We need the hull of an 80 g toy that hovers on an air cushion, floats and flies. It must trap the cushion, carry the craft on fresh water and keep it afloat when swamped. Most of the weight sits aft.

Datum: floor, midline, y aft.
- Upper shell: its 0.6 mm skirt leans 4° forward and ends at z = 11.5. At z = 15 its outline has the bow point at y = -72.6, shoulders at (±53.4, -46.4) and stern corners at (±57.6, 55.5), rounded 9, 7.5 and 13 mm.
- Two air ducts, 44.8 mm outside, lean 4° forward and end at (±26.2, -19.3, 28.3). Their air must reach the cushion.
- Parts inside the shell come down to z = 11.
- A battery seal on the transom, 30.7 mm wide, reaches down to z = 13.9.
- Motors swing down behind the stern: stay ahead of y = 69 and within 140 mm of width.

50,000 a year.

Staying afloat when swamped rules out a hollow hull. Expanded polypropylene beads, fused with steam in a shut mould at 50 g/L, give about 100 cm³ of buoyancy for 5 g.

The hull is 125.6 mm wide and its rim 15 mm high. At the sides and stern, the cushion's cavity starts about 6 mm inside the hull's widest line. Its roof is 4.1 mm up at y = 0 and falls 2.7° toward the stern, so the heavy end displaces more water. The floor above it is 3.6 mm thick, over two beads of 1.5 mm.

Two throats rise to meet the ducts and overlap them by 3 mm. Their seats follow the 4° lean, while the bores below stand upright so that the mould can open. The shell's skirt stands on a ledge in a lap 3.5 mm deep. Each lap opens from 0.05 mm at its foot to 0.3 mm at its mouth, which leaves room for glue. A trough 31.7 mm wide, down to z = 13.7, clears the battery seal.

CAD program (FreeCAD, mm):

```python
"""Hull. A tub of expanded polypropylene, whose foam alone floats the craft when it is swamped."""

import FreeCAD as App
import Part
from FreeCAD import Vector
from math import cos, radians, sqrt, tan

WALL = 0.6
PACK_WALL = 0.75
DRAFT = 0.6
SLOPE = tan(radians(DRAFT))
HULL_H = 15
TRIM = 4  # the front fans lean forward by this angle
BODY = App.Placement(Vector(0, 0, HULL_H), App.Rotation(Vector(1, 0, 0), TRIM))
SIDES = (1, -1)
HULL_SHOULDER, HULL_STERN = (61, -48), (62.8, 67.5)
HULL_RADII = (22, 13.5, 17)  # stem, shoulder, stern
HULL_WAIST = 8.5
HULL_ROWS = [(0, 3.4, -70.3, 6.9), (1.2, 1.6, -72.3, 6.6), (3.2, 0.6, -74.7, 5.9), (5.8, 0.2, -77.2, 4.8), (HULL_WAIST, 0, -78.8, 3.8),
             (10.8, 0.3, -78.7, 3.6), (12.8, 1.1, -77.9, 3.5), (14.3, 2.5, -76.5, 3.3), (HULL_H, 4.3, -74.6, 3)]
FLOOR_T, THROAT_WALL, FOAM_DRAFT = 3.6, 3.2, 1.2
CUSHION_DEPTH, CUSHION_FALL, CUSHION_LEDGE = 4.1, 2.7, 6.2
CUSHION_ROOF = App.Placement(Vector(0, 0, CUSHION_DEPTH), App.Rotation(Vector(1, 0, 0), -CUSHION_FALL))
SKIRT_H, THROAT_LAP, TUB_LEDGE = 3.5, 3, 0.7
GLUE_GAP = (0.05, 0.3)  # at the foot and at the mouth of a lap
SKIRT_BOTTOM = HULL_H - SKIRT_H
STEM_Y, STEM_RAKE, BOW_CROWN = -72.6, 23, 0.8
SHOULDER, SHOULDER_RAKE = (53.4, -46.4), 19
STERN, TRANSOM_RAKE, SIDE_RAKE = (57.6, 55.5), 6, 2
SHELL_RADII, SHELL_BLUNTING = (9, 7.5, 13), (0, 0.25, 0)  # stem, shoulder, stern, and how each grows with height
FAN_X, FAN_Y, LIP_Z = 26.2, -18.3, 25.3
DUCT_R = 21.8
DUCT_H = 10.7
THROAT_TOP = LIP_Z - DUCT_H + THROAT_LAP
CELL_W = 25
PACK_W = CELL_W + 0.6 + 2 * PACK_WALL
WINDOW_GAP = 1
SEAL_FLANGE = 0.8


def slab(frame, z0, z1):
    """A wide block between two heights of a frame."""
    return Part.makeBox(300, 300, z1 - z0, Vector(-150, -150, z0)).transformed(frame.toMatrix())


def rib(x0, x1, y0, y1, tip, root):
    """A rib of this size at its tip, which thickens toward its root by the draft."""
    wires = []
    for z, grow in ((tip, 0), (root, abs(root - tip) * SLOPE)):
        a, b, c, d = x0 - grow, x1 + grow, y0 - grow, y1 + grow
        wires.append(Part.makePolygon([Vector(a, c, z), Vector(b, c, z), Vector(b, d, z), Vector(a, d, z), Vector(a, c, z)]))
    return Part.makeLoft(wires, True)


def flip(p):
    return Vector(-p.x, p.y, p.z)


def arc_points(centre, radius, start, end):
    """Start, middle and end of the shorter arc."""
    out = (start + end) * 0.5 - centre
    return start, centre + out * (radius / out.Length), end


def outline(z, stem, shoulder, stern, radii, crown):
    """The plan of hull and shell at height z: a pointed bow of two arcs, straight sides and a square stern."""
    stem_r, shoulder_r, stern_r = radii
    tip, corner = Vector(0, stem, z), Vector(shoulder[0], shoulder[1], z)

    # the circle of the right bow arc
    chord = corner - tip
    bow_r = (chord.Length ** 2 / 4 + crown ** 2) / (2 * crown)
    outward = Vector(chord.y, -chord.x, 0) * (1 / chord.Length)
    bow = (tip + corner) * 0.5 - outward * (bow_r - crown)

    # stem: where the bow arcs meet in a hollow, the fillet lies outside them
    r = stem_r if bow.x < 0 else -stem_r
    centre = Vector(0, bow.y - sqrt((bow_r - r) ** 2 - bow.x ** 2), z)
    bow_start = bow + (centre - bow) * (bow_r / (bow_r - r))
    nose = Vector(0, centre.y - r, z)

    # shoulder
    side = Vector(stern[0], stern[1], z) - corner
    side = side * (1 / side.Length)
    inward = Vector(-side.y, side.x, 0)
    reach = corner + inward * shoulder_r - bow
    along = reach.dot(side)
    t = -along - sqrt(along ** 2 - reach.dot(reach) + (bow_r - shoulder_r) ** 2)
    side_start = corner + side * t
    shoulder_centre = side_start + inward * shoulder_r
    bow_end = bow + (shoulder_centre - bow) * (bow_r / (bow_r - shoulder_r))

    # stern
    t = (stern[1] - stern_r - corner.y - inward.y * stern_r) / side.y
    side_end = corner + side * t
    stern_centre = side_end + inward * stern_r
    transom = Vector(stern_centre.x, stern[1], z)

    right = [arc_points(bow, bow_r, bow_start, bow_end),
             arc_points(shoulder_centre, shoulder_r, bow_end, side_start),
             (side_start, side_end),
             arc_points(stern_centre, stern_r, side_end, transom)]
    left = [[flip(p) for p in reversed(points)] for points in reversed(right)]
    pieces = right + [(transom, flip(transom))] + left + [(flip(bow_start), nose, bow_start)]
    return Part.Wire([(Part.Arc(*p) if len(p) == 3 else Part.LineSegment(*p)).toShape() for p in pieces])


def hull_plan(z, inset, stem, crown):
    shoulder = (HULL_SHOULDER[0] - inset, HULL_SHOULDER[1] + 0.5 * inset)
    return outline(z, stem, shoulder, (HULL_STERN[0] - inset, HULL_STERN[1] - inset), [r - inset / 2 for r in HULL_RADII], crown)


def shell_plan(z, inset=0):
    """The shell's walls at height z, inset all round."""
    def lean(rake):
        return (z - HULL_H) * tan(radians(rake)) + inset / cos(radians(rake))
    side = lean(SIDE_RAKE)
    stem = STEM_Y + lean(STEM_RAKE) + 0.13 * inset
    shoulder = SHOULDER[1] + lean(SHOULDER_RAKE) - 0.4 * inset
    radii = [r + grow * (z - HULL_H) - inset for r, grow in zip(SHELL_RADII, SHELL_BLUNTING)]
    return outline(z, stem, (SHOULDER[0] - side, shoulder), (STERN[0] - side, STERN[1] - lean(TRANSOM_RAKE)), radii, BOW_CROWN)


def skirt_plan(z, inset):
    """The outline of the shell's foot, carried down to z along the axes of the front fans."""
    plan = shell_plan(HULL_H, inset - (HULL_H - z) * SLOPE)
    return plan.translated(Vector(0, (HULL_H - z) * tan(radians(TRIM)), z - HULL_H))


def throat_centre():
    """Where the left duct ends, from the floor."""
    return BODY.multVec(Vector(FAN_X, FAN_Y, LIP_Z - DUCT_H))


def throat_mouth():
    """The tapered seat of a duct, square to the front fans."""
    foot, mouth = (DUCT_R + WALL + gap for gap in GLUE_GAP)
    depth = THROAT_LAP + 0.2
    return Part.makeCone(foot, mouth, depth, Vector(0, 0, -depth)).fuse(Part.makeCylinder(mouth, 1))


throat, lean = throat_centre(), tan(radians(FOAM_DRAFT))
bore, top, foot = DUCT_R + WALL - 0.1, throat.z + THROAT_LAP + 2, 1

tub = Part.makeLoft([skirt_plan(SKIRT_BOTTOM, TUB_LEDGE + (SKIRT_BOTTOM - z) * lean).translated(Vector(0, 0, z - SKIRT_BOTTOM))
                     for z in (foot, SKIRT_BOTTOM + 1)], True)
tub = tub.fuse(Part.makeLoft([skirt_plan(z, -gap) for z, gap in zip((SKIRT_BOTTOM, HULL_H + 0.1), GLUE_GAP)], True))
tub = tub.common(slab(CUSHION_ROOF, FLOOR_T, 100))

r = bore + THROAT_WALL + 0.1
riser = Part.makeCone(r + (top - foot) * lean, r, top - foot, Vector(-throat.x, throat.y, foot))  # its seam is inside the rib
risers = rib(-3, 3, throat.y - 6, throat.y + 6, top, foot)
risers = risers.fuse(riser).fuse(riser.mirror(Vector(0, 0, 0), Vector(1, 0, 0)))
risers = risers.common(slab(BODY, -100, THROAT_TOP))

# the air cushion's cavity, inside a ledge
cushion = Part.makeLoft([hull_plan(z, inset, HULL_ROWS[0][2] + inset - 3, 5)
                         for z, inset in ((-1, CUSHION_LEDGE - 0.1), (11, CUSHION_LEDGE + 0.2))], True, True)
cushion = cushion.common(slab(CUSHION_ROOF, -100, 0))

hull = Part.makeLoft([hull_plan(*row) for row in HULL_ROWS], True, False, False, 8)
hull = hull.cut(tub).fuse(risers).cut(cushion)
for side in SIDES:
    hull = hull.cut(Part.makeCone(bore + (throat.z - foot) * lean, bore - 3 * lean, throat.z + 3 - foot,
                                  Vector(side * throat.x, throat.y, foot)))
for side in SIDES:
    seat = BODY * App.Placement(Vector(side * FAN_X, FAN_Y, THROAT_TOP), App.Rotation())
    hull = hull.cut(throat_mouth().transformed(seat.toMatrix()))
x = PACK_W / 2 + WINDOW_GAP + SEAL_FLANGE + 0.5  # a trough under the battery seal
hull = hull.cut(rib(-x, x, STERN[1] - 1, HULL_STERN[1], HULL_H - 1.3, HULL_H + 1))

result = hull
Part.show(result)
```
